We need the back frame of a two-wheel folding luggage trolley, 100,000 a year. Everything else hangs on it. Heights are from the axle's axis, widths from the middle.

- Axle: 8 mm rod at height 0, through both sides. Wheel washers bear on the outer faces at ±107.
- Platform: turns on a 5 mm rod at 52. Its sides reach out to ±93.5.
- Handle: turns on 5 mm rivets at 383. With washers it fills the width between inner faces at ±95.
- Top bar: round, 12 mm, axis at 445. A catch hooks on it at ±62 with 5 mm wire, so it must be straight there. The open handle rests against the rear of the top corners.

The hand pulls back with 48 N at 802. The frame must take 1.5 times that without lasting bend. It gets rain and road salt, and no open end may scratch or collect dirt. The lower ends must stay 20 mm clear of the floor, which is at -44.

One U of 12 mm tube provides both legs and the round top bar, with no joint between them. The largest moment is at the platform's pivot: 48 × 750 = 36,000 N·mm, or 18,000 per leg. With a 1.2 mm wall and the 5.2 mm hole, the section modulus is about 95 mm³. That gives 188 MPa, and 283 at the overload, against 355 for S355.

The tube is CNC bent to a 32 mm radius, which leaves the top bar straight to ±69, past the catch's wires at ±64.5. The holes are drilled straight through both legs in one jig: 8.2 for the axle, 5.2 for pivot rod and rivets. Running along the width, they lie at the bending's neutral axis and cost little strength.

The legs end 18 mm below the axle. This leaves room under its hole for an 8 mm plug shank, and 26 mm to the floor before the plug's head. The open ends drain the chromium-plating baths before the plugs go in.

The part in FreeCAD (millimetres):

```python
"""Frame."""

import math

import FreeCAD as App
import Part
from FreeCAD import Vector

TUBE_D = 12
TUBE_WALL = 1.2  # frame and handle
TUBE_R = 32
FRAME_X = 101
FRAME_TOP = 445
FRAME_FOOT = 18
RIVET_Z = 383
PIVOT_Z = 52
ROD_HOLE = 5.2
AXLE_HOLE = 8.2

FRAME_HOLES = [(0, AXLE_HOLE), (PIVOT_Z, ROD_HOLE), (RIVET_Z, ROD_HOLE)]


def frame_path():
    x = FRAME_X - TUBE_R
    z = FRAME_TOP - TUBE_R
    m = TUBE_R * math.sqrt(0.5)
    curves = [
        Part.LineSegment(Vector(-FRAME_X, 0, -FRAME_FOOT), Vector(-FRAME_X, 0, z)),
        Part.Arc(Vector(-FRAME_X, 0, z), Vector(-x - m, 0, z + m), Vector(-x, 0, FRAME_TOP)),
        Part.LineSegment(Vector(-x, 0, FRAME_TOP), Vector(x, 0, FRAME_TOP)),
        Part.Arc(Vector(x, 0, FRAME_TOP), Vector(x + m, 0, z + m), Vector(FRAME_X, 0, z)),
        Part.LineSegment(Vector(FRAME_X, 0, z), Vector(FRAME_X, 0, -FRAME_FOOT)),
    ]
    return Part.Wire([c.toShape() for c in curves])


def sweep_circle(radius):
    profile = Part.Wire(Part.makeCircle(radius, Vector(-FRAME_X, 0, -FRAME_FOOT)))
    return frame_path().makePipeShell([profile], True, False)


piece = sweep_circle(TUBE_D / 2).cut(sweep_circle(TUBE_D / 2 - TUBE_WALL))

for z, d in FRAME_HOLES:
    reach = FRAME_X + TUBE_D
    piece = piece.cut(
        Part.makeCylinder(d / 2, 2 * reach, Vector(-reach, 0, z), Vector(1, 0, 0))
    )

result = piece
Part.show(result)
```
